The upper half of a case protects a small video camera under a toy quadcopter; the case hangs between fences 21.2 mm apart, and the whole camera may weigh 6 g. With the origin in the middle of the seam between the halves and the lens pointing forward, the camera's board (20 × 18 × 0.8 mm) lies centred on the seam, 3 mm to the rear, with screw holes 3 mm ahead and 6.6 mm to either side, where 1.4 mm screws come up from below and end 3.6 mm above the seam. A 5.6 mm lens barrel leaves at the front on the seam, its 6.6 mm square holder behind it, an 11 mm wide memory card slides in from the rear between 0.6 and 1.4 mm up, and three thin wires 2 mm apart leave on the left, 6 mm behind the middle; 100,000 a year.

A light box with openings at its rim is quickly moulded in ABS. The half is 30 × 21 mm and 5.4 mm high with 1.1 mm walls, which leaves 4.3 mm inside, enough for the lens holder's 3.3 mm above the seam.

Every opening starts at the seam: half of a 5.9 mm hole for the barrel, a card slot 11.6 mm wide and 1.7 mm high, and a notch of 5.4 × 1.4 mm for the wires. The mould therefore opens in one straight pull, and the wires are laid in rather than threaded.

Two 3 mm bosses end 0.4 mm above the seam, on the board's top face, so the screws clamp the board as they close the case. Their 1.1 mm pilot holes end 4.3 mm above the seam, past the screws' tips, and 3.2 mm of each screw lies in the plastic.

The sides lean by 1° for release, and the outer edge is rounded by 2.2 mm.

The part in build123d (millimetres):

```python
"""Camera top."""

import math
from build123d import *

WALL = 0.9
DRAFT = 1
PLAY = 0.15  # a side, between mouldings
PILOT_D = 1.1
BOSS_D = 3
JACK_PITCH = 2
CAMERA = (30, 21)
CAMERA_HALF = 5.4
CAMERA_WALL = 1.1
CAMERA_CORNER = 2.6
CAMERA_ROUND = 2.2
CAMERA_BOARD = (20, 18, 0.8)
CAMERA_SCREW = (3, 6.6)
BARREL_D = 5.6
CAMERA_LEAD_X = -6
CARD = (15, 11, 0.8)
CARD_Z = 0.6
ABOVE = (Align.CENTER, Align.CENTER, Align.MIN)


def tan(degrees):
    return math.tan(math.radians(degrees))


def post(d, tip, root, mode=Mode.ADD):
    """A drafted boss or core pin on the current locations: d across at the height tip, growing toward root."""
    radii = (d / 2, d / 2 + abs(root - tip) * tan(DRAFT))
    with Locations((0, 0, min(tip, root))):
        return Cone(*(radii if tip < root else radii[::-1]), abs(root - tip), align=ABOVE, mode=mode)


def pin(d, z0, z1, mode=Mode.SUBTRACT):
    """A straight hole or peg on the current locations."""
    with Locations((0, 0, min(z0, z1))):
        return Cylinder(d / 2, abs(z1 - z0), align=ABOVE, mode=mode)


def slab(length, width, z0, z1, mode=Mode.ADD):
    """A straight block on the current locations."""
    with Locations((0, 0, min(z0, z1))):
        return Box(length, width, abs(z1 - z0), align=ABOVE, mode=mode)


def camera_cup(wall):
    """Half the camera's case, upward from its seam, or with wall the room inside it."""
    with BuildPart() as cup:
        with BuildSketch():
            RectangleRounded(CAMERA[0] - 2 * wall, CAMERA[1] - 2 * wall, CAMERA_CORNER - wall)
        extrude(amount=CAMERA_HALF - wall, taper=1)
        fillet(cup.edges().group_by(Axis.Z)[-1], CAMERA_ROUND - wall)
    return cup.part


CAMERA_SCREWS = (CAMERA_SCREW, (CAMERA_SCREW[0], -CAMERA_SCREW[1]))

outside, room = camera_cup(0), camera_cup(CAMERA_WALL)
with BuildPart() as case:
    add(outside)
    add(room, mode=Mode.SUBTRACT)
    with Locations(*CAMERA_SCREWS):
        post(BOSS_D, CAMERA_BOARD[2] / 2, CAMERA_HALF - WALL / 2)
        pin(PILOT_D, 0, CAMERA_HALF - CAMERA_WALL)
    with Locations((CAMERA[0] / 2, 0)):
        Cylinder(BARREL_D / 2 + PLAY, 4, rotation=(0, 90, 0), mode=Mode.SUBTRACT)
    with Locations((-CAMERA[0] / 2, 0)):  # card slot
        slab(4, CARD[1] + 0.6, 0, CARD_Z + CARD[2] + 0.3, Mode.SUBTRACT)
    with Locations((CAMERA_LEAD_X, CAMERA[1] / 2)):  # notch for the lead
        slab(2 * JACK_PITCH + 1.4, 4, 0, 1.4, Mode.SUBTRACT)

result = case.part
```
